This piece is the floor of a coffee station's wet compartment and must catch a leak from any one vessel; the largest holds 20 L. Aim for 25 L or more. Quantity: 200 a year.

Datum: the compartment's centre, at the top of the frame's bottom rails. Side rails run front to back, centred at x = ±532 and 40 wide. Cross rails, also 40 wide, support the floor at y = 0 and ±260. The tray slides in sideways between posts that leave 800 mm.

The side rails have M4 threads at x = ±522 (y = 0, ±330) and at x = ±532 (y = ±20, ±50). The latter also hold door catches. No screw may stand in the water.

Separate end walls, 38 high, are welded in with their inner faces at x = ±505. About 100 kg of fridge, full vessels and pump stands on it, in water, milk and coffee.

Stainless 304 is the choice for standing milk and coffee, passivated after welding. A 2 mm sheet is enough because the cross rails leave only 220 mm unsupported between the middle ones.

Floor and both long walls are one laser-cut blank with two folds, so the long corners have no weld to leak. The walls are 792 apart inside and 796 outside, which passes the 800 mm gap. They stand 40 high overall. With the end walls in, the tray holds 1,010 x 792 x 38 mm = 30 L.

The floor runs on past the end walls to 1,096 mm overall, as a tongue over each side rail. All fourteen screw holes, 5.5 mm across, lie in these tongues, with their centres at least 17 mm outside the end walls' inner faces. The long walls stop at 1,022 mm, just past the end walls, so the tongues stay flat for the screws and the catches.

CAD program (build123d, mm):

```python
"""Spill tray. Floor and long walls, folded from one sheet. The ends are welded in short of its length, so that its screws stand outside the water."""

from build123d import *

POST_X = 532
PAN_SCREWS = (-330, 0, 330)
PAN = 2
PAN_X = 548
PAN_LAP = 10
CATCH_Y = 35
CATCH_SCREWS = (-15, 15)
SPILL_WIDE, SPILL_HIGH, SPILL_END = 792, 40, 505


def folded(points, thick, plane):
    """Section of a sheet whose inside corners are the points; it lies to their right, with bends of one thickness."""
    with BuildSketch(plane) as sketch:
        with BuildLine() as line:
            FilletPolyline(*points, radius=thick)
            offset(amount=thick, side=Side.RIGHT)
        make_face()
    return sketch.sketch


CATCH_HOLES = [side * CATCH_Y + y for side in (-1, 1) for y in CATCH_SCREWS]
PAN_HOLES = [(PAN_LAP, y) for y in PAN_SCREWS] + [(0, y) for y in CATCH_HOLES]  # inward from the middle of a side rail, and along it


def spill_tray_holes():
    return [(side * (POST_X - x), y) for side in (-1, 1) for x, y in PAN_HOLES]


y = SPILL_WIDE / 2
with BuildPart() as tray:
    extrude(folded([(-y, SPILL_HIGH), (-y, PAN), (y, PAN), (y, SPILL_HIGH)], PAN, Plane.YZ), amount=SPILL_END + 3 * PAN, both=True)
    with BuildSketch():
        RectangleRounded(2 * PAN_X, SPILL_WIDE - 6 * PAN, 5)
    extrude(amount=PAN)
    with Locations(*spill_tray_holes()):
        Hole(2.75, 5)

result = tray.part
```
